One plate inside a servo carries motor, sensor, gear pins and output bearing. Datum: centre of its underside, Z up, mm.

- Case recess: 37.7 x 17.7, floor Z 0. A cover, 37.6 x 17.6 inside, clamps the corners at Z 4. Screws, 2 mm: X ±17.7, Y ±7.7.
- X 9.85, below: motor, boss 4.5 x 1, M1.6 screws at Y ±5.5; pinion 3.8 across, Z 2 to 4.
- X 1.15: pin bush 3.6 x 1.7, top Z 2.6; wheel 14.8 across, from Z 2.75, meshing with that pinion.
- X 10.45: 2 mm pin, foot at Z 5, inside a turning hollow 7.5 across, thrust face Z 8.1; the hollow's wheel is 15.6 across, from Z 3.95.
- X -10.1: bearing 10 x 2.5, top Z 2.4, 157 N, or 320 N at a stop; sensor below, seat Z -1.6, spigot 4, screws 1.7 at Y ±6.7.
- Stop pin: 2 mm, tip Z 2.9, radius 6.1 about X -10.1, toward -X at neutral. Stop it 95 to 100 degrees each way, 323 N.
- 200,000 yearly.

All these axes must keep their distances, so one moulding in glass-filled nylon forms every seat.

The base is a 2.4 mm plate with a 1 mm rim. The bearing lies in the plane of the plate, where its side load tilts nothing. A 12.4 mm boss beneath forms the pocket's floor and the sensor's seat.

The pin at X 10.45 stands almost over the motor pinion. A bridge 6.8 mm across carries it, hollow below to Z 4.2, with 0.8 mm of roof under the pin. One side is cut back so that the wheel reaches the pinion.

Two blocks form the stops. Their faces lie 1.7 mm past the output axis, so the pin touches at 90 + asin(0.7 / 6.1) = 96.6 degrees. Taking each block at its shortest, 4 mm, stall bends it to 323 x 1.65 / (3.7 x 4² / 6) = 54 MPa. A 0.4 mm radius eases the foot.

The part in CadQuery (millimetres):

```python
"""Gear deck. Carries motor, potentiometer, both gear pins, the lower bearing and the stops."""

import cadquery as cq

CASE_W = 20
BOTTOM_H = 7
MIDDLE_H = 19.6
TOP_Z = BOTTOM_H + MIDDLE_H
DRAFT = 0.6
LEAD_IN = 0.3  # at the mouth of every seat
SCREW_X, SCREW_Y = 17.7, 7.7
SCREW_CLEAR = 2.2


class Gear:
    def __init__(self, module, teeth, shift, backlash, topping=0):
        self.module = module
        self.teeth = teeth
        self.shift = shift
        self.backlash = backlash
        self.topping = topping  # modules turned off the tips, for a wider land


MOTOR_PINION, FIRST_WHEEL = Gear(0.3, 10, 0.4, 0.02, 0.05), Gear(0.3, 48, -0.4, 0.04)
FIRST_PINION, SECOND_WHEEL = Gear(0.3, 11, 0.45, 0.02, 0.05), Gear(0.3, 51, -0.45, 0.02)
THIRD_PINION, OUTPUT_WHEEL = Gear(0.5, 11, 0.44, 0.012, 0.05), Gear(0.5, 33, 0.1, 0.012)  # both shifted outward, for thick bronze teeth
OUTPUT_SPREAD = 0.25  # by which those two shifts part the last pair of axes


def centres(pinion, wheel):
    return pinion.module * (pinion.teeth + wheel.teeth) / 2


def tip_d(gear):
    return gear.module * (gear.teeth + 2 * (1 + gear.shift - gear.topping))


OUTPUT_X = -10.1
MIDDLE_X = OUTPUT_X + centres(THIRD_PINION, OUTPUT_WHEEL) + OUTPUT_SPREAD
FAR_X = MIDDLE_X + centres(FIRST_PINION, SECOND_WHEEL)
MOTOR_X = MIDDLE_X + centres(MOTOR_PINION, FIRST_WHEEL)
PIN_D = 2
FAR_PIN_L = 9.8
END_PLAY = 0.05
PIN_PRESS = 0.02
BUSH_D = 3.6
BUSH_L = 1.7
BUSH_PRESS = 0.04
EDGE = 0.15  # clearance between the bridge and the first wheel
FIRST_FACE = 0.9
SECOND_HOLLOW = (7.5, 4.25)
THRUST_COLLAR = 0.1  # by which a stub stands out of its wheel, as a thrust face
DECK_Z, DECK_T = 22.6, 2.4
LOWER_BUSH_Z = 23.5
UPPER_BUSH_Z = 35.9
WHEEL_GAP = 0.3
PIN_FLOAT = 0.2
FIRST_Z = LOWER_BUSH_Z + BUSH_L + END_PLAY + THRUST_COLLAR
SECOND_Z = FIRST_Z + FIRST_FACE + WHEEL_GAP
PIN_TOP_Z = UPPER_BUSH_Z + BUSH_L - PIN_FLOAT
POT_Z = 21
LOWER_BEARING = (6, 10, 2.5)
BEARING_PRESS = 0.05
GEAR_ROOM = 0.2
BUSH_BOSS_D = 6
NEST_R = 1.3
DECK, DECK_RIM_T, DECK_RIM_H, DECK_RIM_GAP = (37.6, 17.6), 1, 5.2, 5
DECK_CORNER, DECK_CORNER_PLAY = 4, 0.1
BEARING_BOSS_D, RING_RELIEF = 12.4, (8.6, 0.2)  # under the lower bearing; the relief clears its turning ring
BRIDGE_D, BRIDGE_ROOF = 6.8, 4.2  # carries the far pin over the motor pinion
POT_BOSS_D, POT_PILOT = 3.6, 1.4
MOTOR_SCREW_SEAT = (3.6, 0.4)
STOP_BLOCK = (1.7, 6.5, 4)  # face from the output axis, length, inner end
STOP_FOOT_R, STOP_ROOM_D = 0.4, 10.8  # under the pin's end, and round the lower bearing's way in
MOTOR_BOSS = (4.5, 1)
UNIT_PLAY = 0.02
MOTOR_SCREW_Y = 5.5
MOTOR_SCREW = (1.6, 4)
POT_BUSH = (4, 1.2)
POT_SCREW_Y = 6.7


def level(z, x=0):
    return cq.Workplane("XY", origin=(x, 0, z))


def both_sides(x, y):
    return [(x, y), (x, -y)]


def seat(d, depth, way=-1, lead_in=LEAD_IN):
    """A bore with its lead-in, from z = 0 down, or up if way is 1."""
    profile = [(0, 0), (d / 2 + lead_in, 0), (d / 2, lead_in), (d / 2, depth), (0, depth)]
    return (
        cq.Workplane("XZ")
        .polyline([(r, way * z) for r, z in profile])
        .close()
        .revolve(360, (0, 0, 0), (0, 1, 0))
    )


def motor_pilot():
    """Opens downward: a snug seat for the motor's boss, and above it the pinion's room."""
    pilot = MOTOR_BOSS[0] + UNIT_PLAY
    seat_h = MOTOR_BOSS[1] + GEAR_ROOM
    room = cq.Solid.makeCone(
        pilot / 2, tip_d(MOTOR_PINION) / 2 + LEAD_IN, BRIDGE_ROOF - seat_h, cq.Vector(0, 0, seat_h)
    )
    return seat(pilot, seat_h, 1).union(cq.Workplane(obj=room)).translate((MOTOR_X, 0, 0))


def bearing_pocket():
    """Opens upward: the lower bearing lies in the plane of the deck, so that its load tilts nothing."""
    relief = level(0).circle(RING_RELIEF[0] / 2).extrude(-(LOWER_BEARING[2] + RING_RELIEF[1]))
    return (
        seat(LOWER_BEARING[1] - BEARING_PRESS, LOWER_BEARING[2])
        .union(relief)
        .translate((OUTPUT_X, 0, DECK_T))
    )


clamp_h, pot_h = TOP_Z - DECK_Z, DECK_Z - POT_Z
bridge_h = SECOND_Z + SECOND_HOLLOW[1] - THRUST_COLLAR - END_PLAY - DECK_Z
bush_h = LOWER_BUSH_Z + BUSH_L - THRUST_COLLAR - DECK_Z
rim_h = DECK_RIM_H - DECK_T
stop_face, stop_l, stop_end = STOP_BLOCK
stop_x = OUTPUT_X + stop_face

deck = (
    level(0)
    .placeSketch(cq.Sketch().rect(*DECK).vertices().fillet(NEST_R))
    .extrude(DECK_RIM_H, taper=DRAFT)
    .faces(">Z")
    .edges()
    .chamfer(LEAD_IN)  # leads the top cover on
)

corners = (
    cq.Sketch()
    .rarray(*DECK, 2, 2)
    .rect(2 * DECK_CORNER, 2 * DECK_CORNER)
    .reset()
    .vertices()
    .fillet(DECK_CORNER / 2)
)
hollow = (
    level(DECK_T)
    .rect(DECK[0] - 2 * DECK_RIM_T, DECK[1] - 2 * DECK_RIM_T)
    .extrude(rim_h)
    .cut(level(DECK_T).placeSketch(corners).extrude(rim_h))
    # the two blocks that the stop pin meets, as yet one wall
    .cut(level(DECK_T, stop_x + stop_l / 2).rect(stop_l, DECK[1]).extrude(rim_h))
)
deck = (
    deck.cut(hollow)
    .edges(cq.selectors.NearestToPointSelector((stop_x, 0, DECK_T)))
    .fillet(STOP_FOOT_R)
)

# the blocks fill the room between the lower bearing and the first wheel
stop_room = (
    level(DECK_T, OUTPUT_X)
    .circle(STOP_ROOM_D / 2)
    .extrude(rim_h)
    .union(
        level(DECK_T, (OUTPUT_X + MIDDLE_X) / 2)
        .rect(MIDDLE_X - OUTPUT_X, 2 * stop_end)
        .extrude(rim_h)
    )
    .union(level(DECK_T, MIDDLE_X).circle(tip_d(FIRST_WHEEL) / 2 + GEAR_ROOM).extrude(rim_h))
)
deck = deck.cut(stop_room)

# the top cover's posts clamp these corners
clamp_w = 2 * (DECK_CORNER + DECK_CORNER_PLAY)
deck = deck.cut(level(clamp_h).rarray(*DECK, 2, 2).rect(clamp_w, clamp_w).extrude(DECK_RIM_H))

# rim and corners give way to the second wheel
wheel_z = SECOND_Z - WHEEL_GAP - DECK_Z
deck = deck.cut(
    level(wheel_z, FAR_X).circle(tip_d(SECOND_WHEEL) / 2 + GEAR_ROOM).extrude(DECK_RIM_H)
).cut(level(wheel_z, FAR_X).rect(CASE_W, DECK_RIM_GAP).extrude(DECK_RIM_H))

# the case screws pass through open notches
notches = (
    cq.Sketch()
    .rarray(2 * SCREW_X + SCREW_CLEAR, 2 * SCREW_Y + SCREW_CLEAR, 2, 2)
    .rect(2 * SCREW_CLEAR, 2 * SCREW_CLEAR)
    .reset()
    .vertices()
    .fillet(SCREW_CLEAR / 2)
)
deck = deck.cut(level(0).placeSketch(notches).extrude(clamp_h, taper=-DRAFT))

# bridge for the far pin, cut back for the first wheel
bridge = (
    cq.Sketch()
    .push([(FAR_X, 0)])
    .circle(BRIDGE_D / 2)
    .reset()
    .push([(MIDDLE_X, 0)])
    .circle(tip_d(FIRST_WHEEL) / 2 + EDGE, mode="s")
    .reset()
    .clean()
)
deck = (
    deck.union(level(DECK_T).placeSketch(bridge).extrude(bridge_h - DECK_T, taper=DRAFT))
    .cut(
        seat(PIN_D - PIN_PRESS, DECK_Z + bridge_h - PIN_TOP_Z + FAR_PIN_L)
        .translate((FAR_X, 0, bridge_h))
    )
    .cut(motor_pilot())
    .copyWorkplane(level(DECK_T))
    .pushPoints(both_sides(MOTOR_X, MOTOR_SCREW_Y))
    .cboreHole(MOTOR_SCREW[0] + GEAR_ROOM, MOTOR_SCREW_SEAT[0], MOTOR_SCREW_SEAT[1], DECK_T)
)

# seat of the middle bush
deck = deck.union(level(0, MIDDLE_X).circle(BUSH_BOSS_D / 2).extrude(bush_h)).cut(
    seat(BUSH_D - BUSH_PRESS, BUSH_L - THRUST_COLLAR).translate((MIDDLE_X, 0, bush_h))
)

# the bearing pocket's floor, which is the potentiometer's seat as well
deck = (
    deck.union(level(0, OUTPUT_X).circle(BEARING_BOSS_D / 2).extrude(-pot_h))
    .union(
        level(0, OUTPUT_X)
        .slot2D(2 * POT_SCREW_Y + POT_BOSS_D, POT_BOSS_D, 90)
        .extrude(-pot_h)
    )
    .cut(bearing_pocket())
    .cut(seat(POT_BUSH[0] + UNIT_PLAY, pot_h, 1).translate((OUTPUT_X, 0, -pot_h)))
)
for x, y in both_sides(OUTPUT_X, POT_SCREW_Y):
    deck = deck.cut(seat(POT_PILOT, pot_h + DECK_T, 1).translate((x, y, -pot_h)))

result = deck
```
